Three sliding jaws of a gripper must be held down in their channels. This part fills the sector between two of them and covers one shoulder of each. Heights count from the body's top face, radii from the main axis.

- The two jaws lie 60° to either side of the part's middle line. Their necks are 8 mm wide; their shoulders are 13.9 mm wide, 0.06 mm below the top face.
- Jaw heads pass 4.75 mm above the top face.
- Body threads: M3, at 16.5 and 26.5 mm along each jaw and 11.3 mm beside its middle.
- A cover on top needs one M3 thread on the middle line, at radius 11.5.
- Robot bolts on the middle line need free access from radius 23.5 outward. The body is 67 mm in diameter.
- A jaw lifts against either end of an edge with up to 530 N, and slides there, greased.
- It must slide in from outside with the jaws in place.
- 1,200 a year.

A flat sector with parallel faces does the job, so it is laser cut from 16MnCr5 sheet, drilled, case hardened against the jaws' rubbing, and ground on both faces.

Ground to 4.5 mm, it leaves 0.25 mm under the jaw heads. The edges run 4.5 mm from each jaw's middle, 0.5 mm clear of the neck, and overhang the channel wall by about 2.5 mm. The jaws lift the plate off the body, so it bends from its screws, not from the channel wall. At the outer end the line of the screws is 11.3 − 4.5 = 6.8 mm from the edge. If a strip 5 mm wide takes the 530 N, the bending stress is 530 × 6.8 / (5 × 4.5² / 6) = 214 MPa. At the inner end two jaws lift together, about 11 mm from the line through the two nearest screws, where the countersinks leave 31 mm of width: 2 × 530 × 11 / (31 × 4.5² / 6) = 111 MPa. The steel's core yields at about 600 MPa, so 4.5 mm is thick enough.

Four countersunk M3 holes put two screws along each edge, where the jaws lift. The heads also locate the plate, which needs no dowels because it guides nothing sideways. The thread for the cover goes right through.

The outer side is scooped out for the robot bolts, with a 1 mm chamfer along the curve. The inner corner has a radius of 1.5 mm.

The model, in FreeCAD:

```python
"""Guide plate."""

import FreeCAD as App
import Part
from FreeCAD import Vector
from math import atan2, cos, radians, sin, sqrt, tan

TAP_MOUTH = {3: 3.4, 4: 4.6, 5: 5.4}
BODY_D = 67
BODY_R = BODY_D / 2
LOBE_W = 32.3
SCALLOP_R = 20
PLATE_T, PLATE_END, PLATE_EDGE, PLATE_CHAMFER, PLATE_CORNER = 4.5, 32.5, 4.5, 1, 0.6
PLATE_NOSE = 1.5  # radius of the corner nearest the main axis
PLATE_SCREWS = [(x, 11.3) for x in (26.5, 16.5)]  # along a jaw, and beside it; their countersunk heads locate the plate
M3_SINK = (3.4, 6.72)
CAP_SCREW_R = 11.5
CAP_THREAD = (3, TAP_MOUTH[3])  # tapped through each guide plate


def turned(point, angle):
    """A point of the XY plane, turned about the main axis."""
    x, y = point
    c, s = cos(radians(angle)), sin(radians(angle))
    return x * c - y * s, x * s + y * c


def on_plate(points):
    """Points beside a jaw, on both wings of a guide plate."""
    return [(x, side * y) for x, y in (turned(p, -60) for p in points) for side in (1, -1)]


def drilled(point, diameter, mouth):
    """The cutter for a through hole with a 90 degree countersink at the top."""
    x, y = point
    r = diameter / 2
    sink = mouth / 2 - r
    bore = Part.makeCylinder(r, PLATE_T + 2, Vector(x, y, -1))
    cone = Part.makeCone(r, mouth / 2 + 0.1, sink + 0.1, Vector(x, y, PLATE_T - sink))
    return bore.fuse(cone)


def wing_edges(p):
    """The outline of one wing, from the nose to the round bottom of the scallop."""
    return [
        Part.LineSegment(p[0], p[1]).toShape(),
        Part.LineSegment(p[1], p[2]).toShape(),
        Part.LineSegment(p[2], p[3]).toShape(),
        Part.Arc(p[3], p[4], p[5]).toShape(),
        Part.LineSegment(p[5], p[6]).toShape(),
    ]


def plate_face():
    """A guide plate fills the sector between two jaws; X runs down the middle of its scallop."""
    rim_start = (PLATE_END, sqrt(BODY_R**2 - PLATE_END**2))
    rim_end = (sqrt(BODY_R**2 - (LOBE_W / 2) ** 2), LOBE_W / 2)
    middle = (atan2(rim_start[1], rim_start[0]) + atan2(rim_end[1], rim_end[0])) / 2
    wing = [
        ((PLATE_EDGE + PLATE_NOSE) / tan(radians(60)), PLATE_EDGE),
        (PLATE_END - PLATE_CORNER, PLATE_EDGE),
        (PLATE_END, PLATE_EDGE + PLATE_CORNER),
        rim_start,
        (BODY_R * cos(middle), BODY_R * sin(middle)),
        rim_end,
        ((LOBE_W / 2 + SCALLOP_R) / tan(radians(60)), LOBE_W / 2),
    ]
    wing = [turned(p, -60) for p in wing]
    low = [Vector(x, y, 0) for x, y in wing]
    high = [Vector(x, -y, 0) for x, y in wing]
    nose = Vector((PLATE_EDGE + PLATE_NOSE) / sin(radians(60)) - PLATE_NOSE, 0, 0)
    scallop = Vector((LOBE_W / 2 + SCALLOP_R) / sin(radians(60)) - SCALLOP_R, 0, 0)

    edges = wing_edges(low)
    edges.append(Part.Arc(low[6], scallop, high[6]).toShape())
    edges += reversed(wing_edges(high))
    edges.append(Part.Arc(high[0], nose, low[0]).toShape())
    return Part.Face(Part.Wire(edges))


plate = plate_face().extrude(Vector(0, 0, PLATE_T))

# the top edges of the scallop: its round bottom and both flanks
scallop_x = turned(((LOBE_W / 2 + SCALLOP_R) / tan(radians(60)), LOBE_W / 2), -60)[0]
scallop_edges = [
    e for e in plate.Edges
    if all(v.Z > PLATE_T - 1e-3 and v.X > scallop_x - 1e-3 for v in e.Vertexes)
]
plate = plate.makeChamfer(PLATE_CHAMFER, scallop_edges)

for points, hole in ((on_plate(PLATE_SCREWS), M3_SINK), ([(CAP_SCREW_R, 0)], CAP_THREAD)):
    for point in points:
        plate = plate.cut(drilled(point, *hole))

result = plate
Part.show(result)
```
